One supply and one return hose of cooling water must be shared among four circuits of an etch module: three of 2 L/min and a small one for a pump, at 4 bar. The part that does this hangs on the front face of a frame leg 50 mm wide. Datum is midway between its two M6 bolts, which come through the leg 20 mm apart. Hoses rise straight up from a level 47 mm above the datum. Supplies stand 48 mm toward the machine's middle and returns 10 mm, each at 125, 180, 232 and 275 mm ahead of the leg. All fittings are G1/8, and the two site hoses plug in at the front. We need 30 a year.

Eight outlets in two straight rows suit one solid block with two long drillings better than a tree of tees, which would have a joint at every branch. I mill it from 6061 bar, 90 × 305 × 60 mm, and anodise it.

Each gallery is 8 mm across and gun-drilled 188 mm from the front, just past the last outlet, so the rear needs no plug. At 6 L/min the water runs at 2 m/s. From the top, 6 mm holes drop 20 mm to meet the galleries. All supplies share one row and all returns the other, so the galleries never cross.

The block weighs about 4.4 kg and sticks out from the leg. Its bolts sit only 13 mm above the lower edge it pivots on, so each is pulled with roughly 250 N, which M6 threads 22 mm deep hold easily.

The model, in OpenSCAD:

```openscad
// Water header. The origin is on the lower edge of its back face, 13 mm straight under the datum; x points to the machine's middle and y back to the leg. One gallery feeds the supplies, the other drains the returns.

$fn = 96;
eps = 0.01;

PITCH = 1;  // M6
CORE = 5;  // M6 tap drill
G18 = 9.73;
G18_CORE = 8.8;
PORT_DEPTHS = [9, 12];
LEG_W = 100;
BASE_BACK = 1000;
LEG_X = 330;
WATER_BORE = 6;
RISERS = [[-282, 668], [-320, 668], [-320, 625], [-282, 625], [-320, 775], [-282, 775]];
HEADER_X = [-352, -262];
HEADER_Y = [595, BASE_BACK - LEG_W];
HEADER_Z = [280, 340];
HEADER_BOLT_Z = 293;
HEADER_BOLTS_X = [-10, 10];
GALLERY_Z = HEADER_Z[1] - 20;
GALLERY_D = 8;
GALLERY_L = 188;
PUMP_WATER_Y = 720;

// The two galleries' mouths; then the taps for the six hoses of the 2 L/min circuits and the pump's two.
gallery_x = [RISERS[0][0], RISERS[1][0]];
galleries = [for (x = gallery_x) [x + LEG_X, HEADER_Y[0] - HEADER_Y[1], GALLERY_Z - HEADER_Z[0]]];
taps = [for (r = concat(RISERS, [for (x = gallery_x) [x, PUMP_WATER_Y]]))
    [r[0] + LEG_X, r[1] - HEADER_Y[1], HEADER_Z[1] - HEADER_Z[0]]];

// A hole that goes in against z; a tapped hole has its thread's major diameter.
module drill(d, depth) {
    translate([0, 0, -depth]) cylinder(d = d, h = depth + eps);
}

// Blind tapped hole: the core is drilled three pitches deeper than the thread.
module tap(m, depth) {
    drill(m, depth);
    drill(CORE, depth + 3 * PITCH);
}

// G1/8, for a fitting that seals on its face.
module pipe_port() {
    drill(G18, PORT_DEPTHS[0]);
    drill(G18_CORE, PORT_DEPTHS[1]);
}

difference() {
    translate([HEADER_X[0] + LEG_X, HEADER_Y[0] - HEADER_Y[1], 0])
        cube([HEADER_X[1] - HEADER_X[0], HEADER_Y[1] - HEADER_Y[0], HEADER_Z[1] - HEADER_Z[0]]);

    for (point = galleries)
        translate(point) rotate([90, 0, 0]) {
            drill(GALLERY_D, GALLERY_L);
            pipe_port();
        }

    for (point = taps)
        translate(point) {
            drill(WATER_BORE, HEADER_Z[1] - GALLERY_Z);
            pipe_port();
        }

    for (x = HEADER_BOLTS_X)
        translate([x, 0, HEADER_BOLT_Z - HEADER_Z[0]]) rotate([-90, 0, 0])
            tap(6, 22);
}
```
